Inside the ring fingertip of a robot hand sits a link; this note covers that link only. Datum: its pivot axis, y to the back, z toward the tip.

It swings on a 3 mm pin between ears 9.6 mm apart, in two bronze bushes with 4 mm barrels 4.2 mm long and 0.5 mm flanges. The barrels also carry a torsion spring, 5.5 mm across and 4.3 mm wide, one leg of which needs a floor at z = 3.

A steel rod, 2 mm thick with an eye of 2 mm radius, curls the tip through a 2.5 mm dowel at y = −5.4, z = 6.9. It pulls up to 130 N.

A silicone fingertip is bonded over the link from z = 6.2 outward. It ends at z = 38, is 13 mm wide at its root, and bends 9 mm toward the palm at its end. A carried handle presses 50 N at z = 10, a pinch 15 N near z = 30.

Make 1,000 a year.

Pivot, rod pin and fingertip core are one milled piece of 7075, hard anodised. Its 8.5 mm width plus two bush flanges leaves 0.05 mm on each side between the ears.

A slot 4.5 mm wide, cut up to z = 3, makes room for the spring round the bush barrels, and its floor takes the spring's leg. A second slot, 2.1 mm wide, lets the rod's eye in. It is cut at 38°, and its floor lies 2.75 mm from the dowel's centre, so the eye has 0.75 mm to turn. The dowel is pressed through both sides, in a boss with a 1.55 mm wall.

Beyond the pivot the link becomes a blade that leans toward the palm with the silicone and ends near z = 31, so the last 7 mm of the fingertip are soft. At z = 12 the blade is about 4.2 mm thick, and the pinch bends it with only 10 MPa.

The model, in FreeCAD:

```python
"""Medium tip link."""

import math
import FreeCAD as App
import Part
from FreeCAD import Vector

BUSH_D = 4
BUSH_FLANGE = 0.5
LEAD_IN = 0.3
END_PLAY = 0.05
CUTTER_R = 2.1
DOWEL_HOLE = 2.49
DOWEL_BOSS = 2.8
TIPS = {"Long": 43, "Medium": 38, "Short": 33}
CHANNEL_W = 9.6
TIP_W, TIP_HUB_R = CHANNEL_W - 2 * (BUSH_FLANGE + END_PLAY), 4.2
ROD_TIP = (-5.4, 6.9)
ROD_SLOT, SLOT_FLOOR, SLOT_ANGLE = 2.1, 2.75, 38
CLEVIS_W = 4.5
CLEVIS_FLOOR = 3
SLEEVE_START, SLEEVE_CURL = 6.2, 0.24
X_AXIS = Vector(1, 0, 0)


def belt(*circles):
    """The outline that runs anticlockwise round circles (u, v, r); r = 0 is a corner, a negative r a hollow."""
    spans = []
    for (u0, v0, r0), (u1, v1, r1) in zip(circles, circles[1:] + circles[:1]):
        way = math.atan2(v1 - v0, u1 - u0) - math.asin((r1 - r0) / math.hypot(u1 - u0, v1 - v0))
        out = Vector(0, math.sin(way), -math.cos(way))
        spans.append((Vector(0, u0, v0) + out * r0, Vector(0, u1, v1) + out * r1, out))
    edges = []
    for (a, b, out0), (c, _, out1), (u, v, r) in zip(spans, spans[1:] + spans[:1], circles[1:] + circles[:1]):
        edges.append(Part.LineSegment(a, b).toShape())
        if (c - b).Length > 1e-6:
            middle = Vector(0, u, v) + (out0 + out1).normalize() * r
            edges.append(Part.Arc(b, middle, c).toShape())
    return Part.Face(Part.Wire(edges))


def cross_hole(d, y=0.0, z=0.0):
    return Part.makeCylinder(d / 2, 2 * TIP_W, Vector(-TIP_W, y, z), X_AXIS)


def lead_ins(d, x):
    """The chamfers at the mouths, at x and -x, of a hole of diameter d."""
    return [Part.makeCone(d / 2 + LEAD_IN, d / 2, LEAD_IN, Vector(s * x, 0, 0), Vector(-s, 0, 0)) for s in (1, -1)]


def blade(length):
    """The corners of the blade that carries a fingertip's sleeve."""
    return (2.4, SLEEVE_START, 0), (-0.8 * SLEEVE_CURL * length + 0.6, length - 8.5, 1.2), (-3.8, ROD_TIP[1] + 5.1, 0)


def tip_outline(length):
    back, end, palm = blade(length)
    return belt((0, 0, TIP_HUB_R), back, end, (palm[0] - CUTTER_R, palm[1], -CUTTER_R), (*ROD_TIP, DOWEL_BOSS))


def clevis():
    return Part.makeBox(CLEVIS_W, 20, 10 + CLEVIS_FLOOR, Vector(-CLEVIS_W / 2, -10, -10))


def make_tip_link(length):
    outline = tip_outline(length)
    outline.translate(Vector(-TIP_W / 2, 0, 0))
    link = outline.extrude(Vector(TIP_W, 0, 0))
    slot = Part.makeBox(ROD_SLOT, 12 + SLOT_FLOOR, 30, Vector(-ROD_SLOT / 2, -12, -15))
    link = link.cut(slot.rotated(Vector(0, 0, 0), X_AXIS, SLOT_ANGLE))
    link = link.cut(clevis())
    for tool in [cross_hole(BUSH_D), cross_hole(DOWEL_HOLE, *ROD_TIP)] + lead_ins(BUSH_D, TIP_W / 2):
        link = link.cut(tool)
    return link.removeSplitter()


result = make_tip_link(TIPS["Medium"])
Part.show(result)
```
